- Job: carries the motor of a small centrifuge and hangs from three pairs of rubber bushes.
- Datum: the motor's front face, z = 0, on the shaft axis.
- Motor: 42 mm across, with a 17.5 mm pilot 4.5 mm high and two M4 threads on a 29 mm circle, at 0° and 180°. The pilot must centre it.
- Bushes: at 34 mm radius, at 30°, 150° and 270°. Each pair forms a groove 10 mm across and 2 mm wide, between shoulders 14 mm across.
- Room: 99 mm across, between lugs of the housing.
- Load: motor, spindle and drum, 12 N in all, plus about 11 N rotating at 9,000 rpm; starting torque about 0.06 N m.
- Dry, warm air inside a closed pedestal.
- 3,000 a year.

This is a flat plate with six holes, so I laser cut it from 2 mm DC01 steel and zinc plate it. The 2 mm fills the bushes' grooves, and the loads are too small to ask for more.

Only the centre hole needs accuracy. It is reamed to 17.53 mm, which leaves 0.015 mm a side on the motor's pilot. The two motor holes are 4.5 mm, so the M4 screws clamp without fighting the pilot.

The three bush holes are 10 mm. An outside diameter of 86 mm leaves 4 mm of metal beyond them and supports the whole of each 14 mm shoulder. It also leaves over 6 mm to the lugs, so the plate can move on its rubber without touching.

CAD program (FreeCAD, mm):

```python
"""Motor plate."""

import math

import FreeCAD as App
import Part
from FreeCAD import Vector

MOUNT_R = 34
MOUNT_ANGLES = (30, 150, 270)
PLATE_D, PLATE_T, PLATE_BORE, BUSH_HOLE, MOTOR_PCD, MOTOR_HOLE = 86, 2, 17.53, 10, 29, 4.5


def around(radius, angle):
    """A point at this radius and angle."""
    a = math.radians(angle)
    return Vector(radius * math.cos(a), radius * math.sin(a), 0)


holes = [Part.makeCylinder(PLATE_BORE / 2, PLATE_T)]
holes += [Part.makeCylinder(BUSH_HOLE / 2, PLATE_T, around(MOUNT_R, a)) for a in MOUNT_ANGLES]
holes += [
    Part.makeCylinder(MOTOR_HOLE / 2, PLATE_T, Vector(x, 0, 0))
    for x in (MOTOR_PCD / 2, -MOTOR_PCD / 2)
]

plate = Part.makeCylinder(PLATE_D / 2, PLATE_T).cut(holes)

result = plate
Part.show(result)
```
